A small camera drone needs a front door for its battery box, opened by thumb at every battery change and folded 187 degrees down and back; 50,000 are needed a year. Measured from the hinge axis, the box's mouth lies 0.2 mm behind, is 32.6 mm wide and starts 0.6 mm up, with a 4.6 mm wide middle knuckle on a 1 mm pin, 18.4 mm long, and notches in its floor for the door's knuckles, 3.4 to 9.4 mm either side of the middle and reaching 1.8 mm behind; above the mouth stands a round body of 40 mm radius, centred 38.7 mm behind. A fixed catch has its rear face 5.7 mm behind and its lower edge 21.1 mm up, reached through a slot 7.8 mm wide, while the cell's front is 2.2 mm behind, bears on two 7 x 7 x 3 mm foam pads centred 7.3 mm either side and 6.3 mm up, and has leads that loop 7.8 mm forward; the cell needs air.

The leads set the depth: the inside is 8.0 mm ahead of the hinge, which just clears their loop. ABS suits a thin cap with a spring latch, and moulding makes both in one shot.

The wall is 1.1 mm. The latch is a tongue 7 mm wide, with its barb about 7.5 mm from the root. The barb rises as the door swings, so the tongue bends about 0.8 mm to pass the catch. If it were 1.1 mm thick all the way, that would be a strain of up to 1.5 × 1.1 × 0.8 / 7.5² = 2.3%, too much for ABS at every battery change, where about 1.5% is the limit. So the tongue's underside rises, and it tapers from 1.1 mm at the root to 0.55 mm at the barb; it then bends 1.63 times as far for the same strain, which leaves 2.3 / 1.63 = 1.4%. Behind the barb the underside runs on level, and the sloping nose ends 1.5 mm behind the barb's crest, where it is 0.5 mm thick; at 2.2 mm only 0.1 mm would be left. A 42 degree ramp on the barb lets go at a firm pull, and a scallop above the root gives the thumb its place.

Two ribs stand behind each foam pad, so the cell's push goes into the front wall. Seven slots let air through; the middle one is short and leaves solid wall for the gate's dimple. Two 3 mm knuckles straddle the box's own, with 1.15 mm holes in which the pin turns freely. Slides from both sides form those holes.

The part in FreeCAD (millimetres):

```python
"""Battery door. The front faces -y and z is up; the origin is on the round body's axis, 38.7 mm behind the hinge axis and 21.1 mm above it.
The neck is the front end of the battery box, round its mouth."""

import math
import FreeCAD as App
import Part
from FreeCAD import Vector

WALL = 0.9
FINE_DRAFT = 0.6  # on ribs and in bores
BODY_R = 40
BOX_BOTTOM = -20.5
FLOOR = BOX_BOTTOM + WALL
NECK_W = 32.6
MOUTH = -38.5
CORNER_R = 2.5
HINGE_Y, HINGE_Z, KNUCKLE_R = -38.7, -21.1, 1.5
BOX_KNUCKLE_W, DOOR_KNUCKLE_X, DOOR_KNUCKLE_W = 4.6, 6.4, 5.6
HINGE_PIN_D = 1
DOOR_RIM = -38.9
DOOR_FRONT = -47.8
DOOR_WALL = 1.1
DOOR_ROWS = [(DOOR_FRONT, -1.2), (-42, -0.6), (DOOR_RIM, 2.1), (-36, 2.3)]  # y, top
DOOR_EAR_W, DOOR_EAR_END = 29, -37.8  # the top runs on over the neck's corners
DOOR_SLOT_PITCH, DOOR_SLOT_LOW, DOOR_SLOT_HIGH, DOOR_SHORT_SLOT = 3.65, -16.3, -6.2, -11.5
SCALLOP_W, SCALLOP_Y, SILL = 13, -41.2, -0.3
DIMPLE_D, DIMPLE_DEPTH, DOOR_DIMPLE_Z = 2, 0.15, -8.5
LATCH_W, LATCH_ROOT, LATCH_CATCH = 7, -39.9, -33
BARB = 0.55
BARB_RAMP = 42
CELL_H = 9
CELL_FRONT = -36.5
BAY_RISE = 0.3
CELL_SEAT = FLOOR + BAY_RISE
CUSHION_H = 7
CUSHION_T = 3
CUSHIONS = [(side * 2 * DOOR_SLOT_PITCH, CELL_FRONT - CUSHION_T, CELL_SEAT + CELL_H / 2) for side in (1, -1)]


def tan(degrees):
    return math.tan(math.radians(degrees))


def block(x0, x1, y0, y1, z0, z1, draft=0):
    """A rib or pocket of these sizes at z0, which narrows toward z1; a negative draft widens it."""
    (x0, x1), (y0, y1), less = sorted((x0, x1)), sorted((y0, y1)), abs(z1 - z0) * tan(draft)
    if not draft:
        return Part.makeBox(x1 - x0, y1 - y0, abs(z1 - z0), Vector(x0, y0, min(z0, z1)))
    rings = []
    for z, e in ((z0, 0), (z1, less)):
        points = [Vector(x0 + e, y0 + e, z), Vector(x1 - e, y0 + e, z), Vector(x1 - e, y1 - e, z), Vector(x0 + e, y1 - e, z)]
        rings.append(Part.makePolygon(points + points[:1]))
    return Part.makeLoft(rings, True, True)


def rod(d, start, end):
    axis = Vector(*end) - Vector(*start)
    return Part.makeCylinder(d / 2, axis.Length, Vector(*start), axis)


def rounded_rectangle(x, y, low, high, r):
    """A wire across the y axis, from -x to x and from low to high, with corners of radius r."""
    k = r * (1 - math.sqrt(0.5))
    ends = [Vector(px, y, pz) for px, pz in (
        (-x + r, low), (x - r, low), (x, low + r), (x, high - r),
        (x - r, high), (-x + r, high), (-x, high - r), (-x, low + r))]
    middles = [Vector(px, y, pz) for px, pz in (
        (x - k, low + k), (x - k, high - k), (-x + k, high - k), (-x + k, low + k))]
    edges = []
    for i, middle in enumerate(middles):
        a, b, c = ends[2 * i], ends[2 * i + 1], ends[(2 * i + 2) % 8]
        edges += [Part.LineSegment(a, b).toShape(), Part.Arc(b, middle, c).toShape()]
    return Part.Wire(edges)


def door_body(inset):
    sections = []
    for k, (y, top) in enumerate(DOOR_ROWS):
        y += inset * (k == 0)
        less = inset + (DOOR_RIM - y) * tan(2)
        low, high = BOX_BOTTOM + less, top - inset * 1.1
        sections.append(rounded_rectangle(NECK_W / 2 - less, y, low, high, CORNER_R - inset))
    cap = Part.makeLoft(sections, True, True)
    front_edges = [e for e in cap.Edges if e.CenterOfMass.y < DOOR_FRONT + inset + 0.01]
    return cap.makeFillet(1.7 - inset, front_edges)


def behind_door():
    """The room that the neck and the round body take behind the door's rim."""
    ears = block(-DOOR_EAR_W / 2, DOOR_EAR_W / 2, DOOR_RIM, DOOR_EAR_END, 0.1, 30)
    body = Part.makeCylinder(BODY_R + 0.2, 33, Vector(0, 0, -3))
    return block(-40, 40, DOOR_RIM, 0, -40, 30).cut(ears).fuse(body)


door = door_body(0).cut(door_body(DOOR_WALL))
for y, top in ((SCALLOP_Y, SILL), (DOOR_ROWS[1][0], SILL - DOOR_WALL / 2)):
    door = door.fuse(block(-SCALLOP_W / 2 - 1.5, SCALLOP_W / 2 + 1.5, y, DOOR_RIM, SILL - DOOR_WALL, top))
door = door.cut(behind_door())
door = door.cut(block(-SCALLOP_W / 2, SCALLOP_W / 2, SCALLOP_Y - 1, -30, SILL, 5, -55))

# Latch: a tongue that snaps behind the fixed catch; its ramp lets go at a firm pull
low, rise, crest = SILL - DOOR_WALL, 0.15, LATCH_CATCH + BARB / tan(BARB_RAMP)
thin = SILL + rise - DOOR_WALL / 2  # the underside at the barb, where half the thickness is left to spare the ABS
profile = [Vector(-LATCH_W / 2, y, z) for y, z in (
    (SCALLOP_Y, low), (LATCH_ROOT, low), (crest, thin), (crest + 1.5, thin), (crest + 1.5, thin + 0.5), (crest + 0.25, BARB),
    (crest, BARB), (LATCH_CATCH + (SILL + rise) / tan(BARB_RAMP), SILL + rise), (LATCH_ROOT, SILL), (SCALLOP_Y, SILL))]
latch = Part.Face(Part.makePolygon(profile + profile[:1])).extrude(Vector(LATCH_W, 0, 0))
door = door.fuse(latch)

# Two ribs behind each of the cell's cushions
for x, y, z in CUSHIONS:
    for rib in (x - DOOR_SLOT_PITCH / 2, x + DOOR_SLOT_PITCH / 2):
        upright = block(rib - 0.6, rib + 0.6, -z - CUSHION_H / 2, -z + CUSHION_H / 2, DOOR_FRONT + 0.5, y, FINE_DRAFT)
        door = door.fuse(upright.rotated(Vector(0, 0, 0), Vector(1, 0, 0), -90))

# Vent slots
slots = []
for k in range(-3, 4):
    high = DOOR_SLOT_HIGH if k else DOOR_SHORT_SLOT
    slot = rounded_x, r = k * DOOR_SLOT_PITCH, 1.05 / 2
    x, y = rounded_x, DOOR_FRONT + DOOR_WALL + 0.5
    z0, z1 = DOOR_SLOT_LOW - 0.5 + r, high + 0.5 - r
    a, b, c, d = Vector(x - r, y, z0), Vector(x + r, y, z0), Vector(x + r, y, z1), Vector(x - r, y, z1)
    outline = Part.Wire([
        Part.Arc(a, Vector(x, y, z0 - r), b).toShape(),
        Part.LineSegment(b, c).toShape(),
        Part.Arc(c, Vector(x, y, z1 + r), d).toShape(),
        Part.LineSegment(d, a).toShape()])
    slots.append(Part.Face(outline).extrude(Vector(0, -2, 0)))
door = door.cut(slots)
door = door.cut(rod(DIMPLE_D, (0, DOOR_FRONT, DOOR_DIMPLE_Z), (0, DOOR_FRONT + DIMPLE_DEPTH, DOOR_DIMPLE_Z)))

# Hinge
door = door.cut(block(-BOX_KNUCKLE_W / 2 - 0.2, BOX_KNUCKLE_W / 2 + 0.2, HINGE_Y - KNUCKLE_R - 0.2, MOUTH, BOX_BOTTOM - 1, FLOOR + 1))
for side in (1, -1):
    x0, x1 = (side * (DOOR_KNUCKLE_X + end * DOOR_KNUCKLE_W / 2) for end in (-1, 1))
    door = door.fuse(rod(2 * KNUCKLE_R, (x0, HINGE_Y, HINGE_Z), (x1, HINGE_Y, HINGE_Z)))
    door = door.fuse(block(x0, x1, HINGE_Y - KNUCKLE_R, DOOR_RIM, HINGE_Z, BOX_BOTTOM + 0.4))
door = door.cut(rod(HINGE_PIN_D + 0.15, (-10, HINGE_Y, HINGE_Z), (10, HINGE_Y, HINGE_Z)))

result = door.removeSplitter()
Part.show(result)
```
